Two a year, please, of the lever that an operator's finger moves to work a puppet's paw.

It turns on a sensor's plain shaft, 3.17 mm across, in a fork with a 7 mm slot. Datum is the shaft's axis in the middle of the slot. From each side a round bush, 6.35 mm across, projects 1.35 mm into the slot. The slot's floor lies 6 mm behind the axis and reaches 5.5 mm above and below it, with a screw's recess 6 mm across in its middle.

The fingertip rests 22 mm ahead of the axis and pushes with up to 10 N, up or down. From level the lever must stop at 20° up and 40° down, and the stop's torque must not pass through the sensor's shaft.

On one hand a rubber band pulls the lever up from an anchor 16 mm above and 2 mm ahead of the axis, alongside the slot. The lever needs a fixing for it.

The stops belong on the lever itself, so that their torque stays in this piece. The shaft still bears about 50 N at the pivot, but close between its two bushes. Two heels with 1 mm tips stand 6.5 mm from the axis, at the angles that bring them to the floor at 20° up and 40° down. They strike 4.15 mm above or below the axis, so 0.22 N m gives 53 N.

The outline is profiled in 6061-T6, 6 mm wide, which leaves 0.5 mm at each side of the slot. The finger is a shallow arc 4 mm thick. At the 10 mm hub it sees 10 N x 17 mm over 16 mm³, or 11 MPa.

Each side has a recess 6.8 mm across and 1 mm deep. The bushes' ends enter these by 0.85 mm and keep the lever in the middle of the slot, with 0.15 mm of play at each side, so no washers are needed.

The bore is 3.2 mm, with an M2 set screw for the shaft. A second M2 thread, 15 mm ahead of the axis, takes the band's screw.

The model, in build123d:

```python
"""Paw lever."""

from collections import namedtuple
from math import acos, cos, degrees, hypot, radians, sin
from build123d import *

LEAD_IN = 0.3  # chamfer at the mouths of the bore and the recesses
RANGE = {"swing": (-90, 135), "lift": (4, 100), "twist": (-70, 70), "elbow": (0, 120), "roll": (-80, 80), "paw": (-20, 40)}
SPINDLE_HOLE = 8
SPINDLE_BORE = 3.2
FORK_FLOOR = 6
FINGER_T = 4
LEVER_W = 6
LEVER_L = 22
LEVER_HUB = 5
HEEL_AT, HEEL_R = 6.5, 1  # the lever's stops
LEVER_RECESS_D, LEVER_RECESS = 6.8, 1  # the ends of the sensor's bush and the paw bush enter the lever and centre it
LEVER_HOOK = (-15, -2.5)
UNC4 = 2.85
X = Vector(1, 0, 0)


def polar(r, angle):
    return r * cos(radians(angle)), r * sin(radians(angle))


PITCH = {2: 0.4, 2.5: 0.45, UNC4: 0.635, 3: 0.5, 4: 0.7, 5: 0.8}
Drilled = namedtuple("Drilled", "at along d depth tap tap_depth sink ream", defaults=(0, 0, 0, 0))  # depth: to the drill's point
DRILL_POINT = 0.3  # its length, in diameters


def tapped(at, along, size, depth):
    return Drilled(Vector(at), Vector(along).normalized(), 2.3 if size == UNC4 else size - PITCH[size], depth + 3.5 * PITCH[size], size, depth)


def radial(centre, outward, radius, size=3, bore=SPINDLE_HOLE):
    """A set screw's hole, from the surface at that radius into a bore."""
    outward = Vector(outward).normalized()
    return tapped(Vector(centre) + outward * radius, -outward, size, radius - bore / 2 + 3 * PITCH[size])


LEVER_SCREW_WAY = Vector(0, *polar(1, 120))
LEVER_HOLES = [radial((0, 0, 0), LEVER_SCREW_WAY, LEVER_HUB, 2, SPINDLE_BORE)]


def hook_hole(hook):
    return tapped((LEVER_W / 2, *hook), -X, 2, LEVER_W + 1)


def turned(profile, plane=Plane.XY, mode=Mode.ADD):
    """Revolves (diameter, height) corners about the plane's normal."""
    with BuildSketch(Plane(plane.origin, plane.x_dir, -plane.y_dir), mode=Mode.PRIVATE) as section:
        Polygon(*[(d / 2, z) for d, z in profile], align=None)
    revolve(section.sketch, Axis(plane.origin, plane.z_dir), mode=mode)


def drill(holes):
    for h in holes:
        wide = h.tap or h.ream or h.d
        mouth = [(h.sink, 0), (wide, (h.sink - wide) / 2)] if h.sink else [(wide, 0)]
        thread = [(h.tap, h.tap_depth), (h.d, h.tap_depth)] if h.tap else []
        profile = [(0, -0.1), (mouth[0][0], -0.1), *mouth, *thread, (h.ream or h.d, h.depth - DRILL_POINT * h.d), (0, h.depth)]
        turned(profile, Plane(h.at, z_dir=h.along), Mode.SUBTRACT)


def corners_at(sketch, radius):
    return [v for v in sketch.vertices() if abs(hypot(v.X, v.Y) - radius) < 0.01]


touch = degrees(acos((FORK_FLOOR - HEEL_R) / HEEL_AT))
up, down = RANGE["paw"]
with BuildPart() as lever:
    with BuildSketch(Plane.YZ) as outline:
        Circle(LEVER_HUB)
        with BuildLine(mode=Mode.PRIVATE):
            bow = ThreePointArc((-2.5, 0), LEVER_HOOK, (-LEVER_L, 0))
        SlotArc(bow, FINGER_T)
        for angle in (touch - up, -touch - down):
            with Locations(polar(HEEL_AT / 2, angle)):
                SlotCenterToCenter(HEEL_AT, 2 * HEEL_R, rotation=angle)
        fillet([v for v in corners_at(outline, LEVER_HUB) if v.X < LEVER_HUB - 0.01], 1.6)
    extrude(amount=LEVER_W / 2, both=True)
    face, floor = LEVER_W / 2, LEVER_W / 2 - LEVER_RECESS
    half = [(0, face), (LEVER_RECESS_D + 2 * LEAD_IN, face), (LEVER_RECESS_D, face - LEAD_IN), (LEVER_RECESS_D, floor),
            (SPINDLE_BORE + 2 * LEAD_IN, floor), (SPINDLE_BORE, floor - LEAD_IN)]
    turned([*half, *((d, -x) for d, x in reversed(half))], Plane.YZ, Mode.SUBTRACT)
    drill([*LEVER_HOLES, hook_hole(LEVER_HOOK)])

result = lever.part
```
